Four bars take the clamping force of a die casting machine between its outer platens, and the moving platen slides along them.

Positions along the bar, from the fixed platen's die face; the clamp end is negative:
- Fixed platen: 0 to 280 mm, bore 120 mm, opened to 124 mm from 240 on.
- Front nut: M120x6, from 280 to 392 mm. An end plate lies on it and is screwed to the bar's end with two M16 screws, 28 mm either side of the axis.
- Moving platen: bushes of 120.2 mm bore, working between -300 and -1,560 mm.
- Rear nut: M120x6 with 165 mm of thread. Its front end is set anywhere from -2,145 to -2,545 mm. The rear platen's bushes, also 120.2 mm, work from -1,888 to -2,410 mm.
- A closed cover ends at -2,865 mm.
- Load: 1,000 kN of tension, released each cycle, 200,000 times a year.
- 240 bars a year.

Pulsing tension makes the threads the danger: their run-outs, and the first turn that each nut loads. The shape is about the run-outs. The bar is 42CrMo4, turned, ground and hard chromed, and 3,212 mm long.

Beside each thread I turn a neck 40 mm long and 111 mm in diameter, with gentle slopes and 25 mm radii. That is just under the thread's core of about 112.6 mm, so the smallest section is smooth: 1,000 kN / 9,677 mm² = 103 MPa. The slopes also lead the bushes on when the bar is slid in.

The necks don't help the first loaded turns. There the stress is 1,000 kN / 10,270 mm² = 97 MPa, a swing of ±49 MPa, and a thread of this size endures only about ±39 MPa in a plain nut. As drawn, it could crack after about a million cycles, or five years. Before the bar is made, its drawing must call for both threads' roots to be rolled after heat treatment and left free of chrome. Rolling lifts the limit by half or more, to some ±59 MPa.

The shank is 119.92 mm, which leaves 0.28 mm of play in the bushes. The rear thread runs from -2,140 to -2,820 mm, so the nut has full thread at every setting and the end stays 45 mm clear of the cover. With thick dies the rear bushes ride on its crests. The front end has two M16 threads, 36 mm deep, for the end plate.

The part in OpenSCAD (millimetres):

```openscad
// Tie bar, lying along x. The fixed platen's die face is at x = -50, so x is 50 less than the brief's positions.

$fn = 192;

RUN = 0.08;
SIDES = [-1, 1];  // toward the clamp end, toward the front nut
BAR_D = 120;
BAR_THREAD = BAR_D;
FIXED_FACE = -50;
FIXED_T = 280;
BAR_X = [-2870, 342];
BAR_SHANK = [-2150, FIXED_FACE + FIXED_T - 60];
BAR_NECK_D = 111;
BAR_NECK_L = 40;
BAR_NECK_R = 25;
BAR_END_SCREWS = [[-28, 0], [28, 0]];
BAR_END_SCREW_D = 16;
BAR_END_SCREW_L = 36;
LEAD = 4;
eps = 0.01;

// Middles of the two necks, where the threads meet the shank
NECKS = [for (i = [0, 1]) BAR_SHANK[i] + SIDES[i] * BAR_NECK_L / 2];

// Profiles are drawn as (radius, level along the bar).
module bar_profile() {
    polygon([
        [0, BAR_X[0]],
        [BAR_THREAD / 2 - LEAD, BAR_X[0]],
        [BAR_THREAD / 2, BAR_X[0] + LEAD],
        [BAR_THREAD / 2, NECKS[0]],
        [(BAR_D - RUN) / 2, NECKS[0]],
        [(BAR_D - RUN) / 2, NECKS[1]],
        [BAR_THREAD / 2, NECKS[1]],
        [BAR_THREAD / 2, BAR_X[1] - LEAD],
        [BAR_THREAD / 2 - LEAD, BAR_X[1]],
        [0, BAR_X[1]]
    ]);
}

// A groove centred on level 0, with a rounded corner at each end of its floor
module neck_profile() {
    top = BAR_D / 2 + 1;
    floor_r = BAR_NECK_D / 2;
    slope = atan((top - floor_r) / (0.35 * BAR_NECK_L));
    flat = 0.15 * BAR_NECK_L - BAR_NECK_R * tan(slope / 2);
    steps = 12;
    polygon([
        [top, -BAR_NECK_L / 2],
        for (i = [steps:-1:0]) let (t = slope * i / steps)
            [floor_r + BAR_NECK_R * (1 - cos(t)), -flat - BAR_NECK_R * sin(t)],
        for (i = [0:steps]) let (t = slope * i / steps)
            [floor_r + BAR_NECK_R * (1 - cos(t)), flat + BAR_NECK_R * sin(t)],
        [top, BAR_NECK_L / 2]
    ]);
}

module tie_bar() {
    difference() {
        rotate([0, 90, 0])
            rotate_extrude()
                difference() {
                    bar_profile();
                    // long, shallow necks, against fatigue; their slopes lead the bushes on
                    for (level = NECKS)
                        translate([0, level]) neck_profile();
                }
        for (p = BAR_END_SCREWS)
            translate([BAR_X[1] - BAR_END_SCREW_L, p[0], p[1]])
                rotate([0, 90, 0])
                    cylinder(d = BAR_END_SCREW_D, h = BAR_END_SCREW_L + eps);
    }
}

tie_bar();
```
